Front block of an air cylinder: it carries the rod's gland, a port and a speed valve.

From the inner face:
- Tube pilot 23.95 mm, 3.2 deep, 1 mm cord on a 22.5 root; a 16 mm pad lands on the floor with 2.3 kN.
- Four No. 10-32 tie rods end here, 9.5 deep, on a 25.4 square, 1.6 kN each.
- M5 x 0.5 check retainer, 4.3 mm nose, depths 3.7 to 7.5; 3 mm ball behind.

From the front face:
- Gland: 19.02 mm collar, 4.3 deep; 11/16-24 thread; end at 20.7. It backs a rod seal 14.3 across, 2.4 high. Rod 9.5 mm.

From the sides:
- 1/4 NPT fitting, 10.0 deep; no taper threads.
- Needle body 5/16-32, 6.1 long, 1 mm cord on a 6.9 root; its needle shuts a 1.6 mm hole 10.66 below the hexagon.

Air enters past the ball, leaves past the needle. Proof 15 bar. Width limit 40 mm. 1,000 yearly.

Length is the first question, because the rod seal's seat reaches further from the axis than the port's floor. The two must sit one after the other. With the port centred 14.5 mm from the inner face, its relief ends at 21.3 mm. I leave 1.1 mm of wall, and gland and seal seat take 23.8 mm, so the block is 46.2 mm long.

The material is 34.9 mm square free-cutting steel bar, milled, with the gland bore turned, then zinc plated. The 19.05 mm counterbore centres the gland. Its thread, the seal's 14.3 mm seat and the rod's 10 mm way follow on the same axis. The seat is open towards the gland, so the seal goes in without folding.

The way leaves 0.25 mm around the rod. At the edge of the needle's 1.6 mm hole that gives the air π x 1.6 x 0.25, about 1.3 mm². The port pocket is 11.5 mm deep with a straight NPSF thread. A 2 mm drilling at 35° leads from its floor to the needle's gallery. Tie rod threads are 11 mm deep.

The model, in build123d:

```python
"""Head."""

from math import cos, radians, sin, tan
from build123d import *

INCH = 25.4
EDGE = 0.3  # broken edges and the mouths of holes
DRILL_POINT = 118
PORT_THREAD = 13.44
TIE_D = 4.8
TIE_DRILL = 4.05
GLAND_THREAD = 17.46
GLAND_DRILL = 16.4
BODY_THREAD = 7.94
BODY_DRILL = 7.15
CHECK_THREAD = 5
CHECK_DRILL = 4.5
BLOCK, BLOCK_R = 1.375 * INCH, 0.4  # cold-drawn square bar and its corner
HALF = BLOCK / 2
HEAD_L = 46.2
PORT_AT = 14.5  # port and needle
PORT_DEPTH, PORT_THREAD_L, PORT_RELIEF_D = 11.5, 10.2, 13.6
RECESS_D, RECESS_DEPTH = 24, 3.2  # seat of the tube
LEAD_IN, VALVE_LEAD_IN, LEAD_ANGLE = 0.6, 0.4, 30  # where a seal enters a bore
CORE_D, CORE_DEPTH = 10, 16.5  # air way on the axis, which the rod's way meets from the front
FEED_D, FEED_ANGLE, FEED_Z, FEED_L = 2, 35, 4.8, 8  # from the port's floor up to the gallery
FEED_SPOT_D, FEED_SPOT_Z = 3.2, 4.1  # cone on whose flank that drilling starts
NEEDLE_Y = 2
SPOT_D, SPOT_DEPTH = 12.7, 0.3
BODY_Z = HALF - SPOT_DEPTH
BOSS_D, BOSS_DEPTH = 8.4, 1.5  # gland of the body's O-ring
BODY_TAPPED = 7.4
SEAT_D, SEAT_Z = 1.6, 6.5  # floor of the gallery
CHECK_Z, CHECK_D = 8.3, 3.7  # ball chamber
CHECK_SEAT_D, CHECK_SEAT_AT, CHECK_TAPPED = 2, 10.1, 6.7
VENT_DEPTH = 0.8  # right-angled vee that lets air under the shock pad
RETAINER_AT, RETAINER_L = RECESS_DEPTH + 0.5, 3.8
CHECK_STEP = RETAINER_AT + RETAINER_L
TIE_SQUARE = INCH
TIE_TAPPED = 11
TIE_DRILLED = 12.5
CHIP_ROOM = 1
NOSE_HOLE, NOSE_H = 3 / 4 * INCH, 3.2
GLAND_COLLAR_L = 7.5
GLAND_LAND = 1.2
BEARING_L = 15.9
WIPER_L = 2.8
GLAND_KEY_DEPTH = 3
WIPER_AT = BEARING_L + GLAND_LAND
GLAND_L = WIPER_AT + WIPER_L + CHIP_ROOM + GLAND_KEY_DEPTH
GLAND_SHOULDER = GLAND_COLLAR_L - NOSE_H
GLAND_TAPPED, GLAND_DEPTH = 18, GLAND_L - NOSE_H + 0.3  # clear of the gland's end
ROD_SEAL_D = 14.3
ROD_SEAL_SEAT = 2.8
HEAD = 1


def half_section(*corners, plane=Plane.XZ):
    """Half of a round piece's section, from (diameter, height) corners."""
    with BuildSketch(plane) as section:
        Polygon(*[(d / 2, z) for d, z in corners], align=None)
    return section.sketch


def point_depth(d):
    """Length of a drill's point."""
    return d / 2 / tan(radians(DRILL_POINT / 2))


def drilled(d, depth):
    """Wall and point of a blind drilled hole."""
    return (d, depth), (0, depth + point_depth(d))


def countersunk(d):
    """Mouth of a hole, broken at 45 degrees."""
    return (d + 2 * EDGE, 0), (d, EDGE)


def lead_in(d, depth, length=LEAD_IN, angle=LEAD_ANGLE):
    """Cone that leads a seal into a bore."""
    return (d + 2 * length * tan(radians(angle)), depth), (d, depth + length)


def stepped_hole(mouth, way, *wall):
    """Cuts a hole into the piece in work, along way from mouth; wall lists (diameter, depth)."""
    across = Plane(mouth, z_dir=way).x_dir
    plane = Plane(mouth, x_dir=across, z_dir=across.cross(Vector(way)))
    floor = [(0, wall[-1][1])] if wall[-1][0] else []
    revolve(half_section((0, wall[0][1]), *wall, *floor, plane=plane), Axis(mouth, way), mode=Mode.SUBTRACT)


def tie_places():
    return [(a * TIE_SQUARE / 2, b * TIE_SQUARE / 2) for a in (-1, 1) for b in (-1, 1)]


def feed_line(way):
    """Start, on the port's floor, and direction of the drilling to the gallery."""
    return (way * PORT_AT, PORT_DEPTH - HALF, FEED_Z), (0, cos(radians(FEED_ANGLE)), sin(radians(FEED_ANGLE)))


def valve_block(way, length):
    """The block with its tube seat, air way, port, needle cavity and ball check."""
    inward = (way, 0, 0)
    with BuildPart() as block:
        with BuildSketch(Plane.YZ):
            RectangleRounded(BLOCK, BLOCK, BLOCK_R)
        extrude(amount=way * length)
        chamfer(block.faces().filter_by(Axis.X).edges(), EDGE)
        # Tube seat and the air way on the axis, whose edge is broken under the shock pad
        stepped_hole((0, 0, 0), inward, *lead_in(RECESS_D, 0), (RECESS_D, RECESS_DEPTH))
        stepped_hole((way * RECESS_DEPTH, 0, 0), inward, *countersunk(CORE_D), *drilled(CORE_D, CORE_DEPTH - RECESS_DEPTH))
        # Port for a 1/4 NPT fitting, ending in a thread relief on the floor of a blind pocket
        stepped_hole((way * PORT_AT, -HALF, 0), (0, 1, 0), *countersunk(PORT_THREAD),
                     (PORT_THREAD, PORT_THREAD_L), (PORT_RELIEF_D, PORT_THREAD_L), (PORT_RELIEF_D, PORT_DEPTH))
        # Drilling from the pocket to the gallery
        stepped_hole((way * PORT_AT, PORT_DEPTH - HALF, FEED_SPOT_Z), (0, 1, 0), *drilled(FEED_SPOT_D, 0))
        stepped_hole(*feed_line(way), (FEED_D, -FEED_D / 2), *drilled(FEED_D, FEED_L))
        # Spot face; under it O-ring gland, thread, gallery and needle seat
        stepped_hole((way * PORT_AT, NEEDLE_Y, BODY_Z), (0, 0, -1), (SPOT_D, -SPOT_DEPTH), (SPOT_D, 0),
                     *lead_in(BOSS_D, 0, VALVE_LEAD_IN), (BOSS_D, BOSS_DEPTH), (BODY_THREAD, BOSS_DEPTH), (BODY_THREAD, BODY_TAPPED),
                     (BODY_DRILL, BODY_TAPPED), (BODY_DRILL, BODY_Z - SEAT_Z), (SEAT_D, BODY_Z - SEAT_Z), (SEAT_D, BODY_Z - CORE_D / 4))
        # Vent in the floor of the tube seat, from the air way to the check
        outward = Vector(0, NEEDLE_Y, CHECK_Z)
        with BuildSketch(Plane((way * RECESS_DEPTH, 0, 0), x_dir=inward, z_dir=outward)):
            Polygon((0, -VENT_DEPTH), (VENT_DEPTH, 0), (0, VENT_DEPTH), align=None)
        extrude(amount=outward.length, mode=Mode.SUBTRACT)
        # Thread and step for the retainer, ball chamber and seat, open to the gallery
        stepped_hole((0, NEEDLE_Y, CHECK_Z), inward, *lead_in(CHECK_THREAD, RECESS_DEPTH, EDGE, 45), (CHECK_THREAD, CHECK_TAPPED),
                     (CHECK_DRILL, CHECK_TAPPED), (CHECK_DRILL, CHECK_STEP), (CHECK_D, CHECK_STEP),
                     (CHECK_D, CHECK_SEAT_AT - point_depth(CHECK_D - CHECK_SEAT_D)), (CHECK_SEAT_D, CHECK_SEAT_AT), (CHECK_SEAT_D, PORT_AT - SEAT_D))
    return block.part


seal_floor = GLAND_DEPTH + ROD_SEAL_SEAT
with BuildPart() as head:
    add(valve_block(HEAD, HEAD_L))
    # Counterbore and thread for the gland, the rod seal's seat and the rod's way
    stepped_hole((HEAD_L, 0, 0), (-1, 0, 0), *countersunk(NOSE_HOLE), (NOSE_HOLE, GLAND_SHOULDER),
                 (GLAND_THREAD, GLAND_SHOULDER), (GLAND_THREAD, GLAND_TAPPED), (GLAND_DRILL, GLAND_TAPPED), (GLAND_DRILL, GLAND_DEPTH),
                 *lead_in(ROD_SEAL_D, GLAND_DEPTH), (ROD_SEAL_D, seal_floor), (CORE_D, seal_floor), (CORE_D, HEAD_L - PORT_AT))
    # Tapped for the tie rods
    for y, z in tie_places():
        stepped_hole((0, y, z), (1, 0, 0), *countersunk(TIE_D), (TIE_D, TIE_TAPPED), (TIE_DRILL, TIE_TAPPED), *drilled(TIE_DRILL, TIE_DRILLED))

result = head.part
```
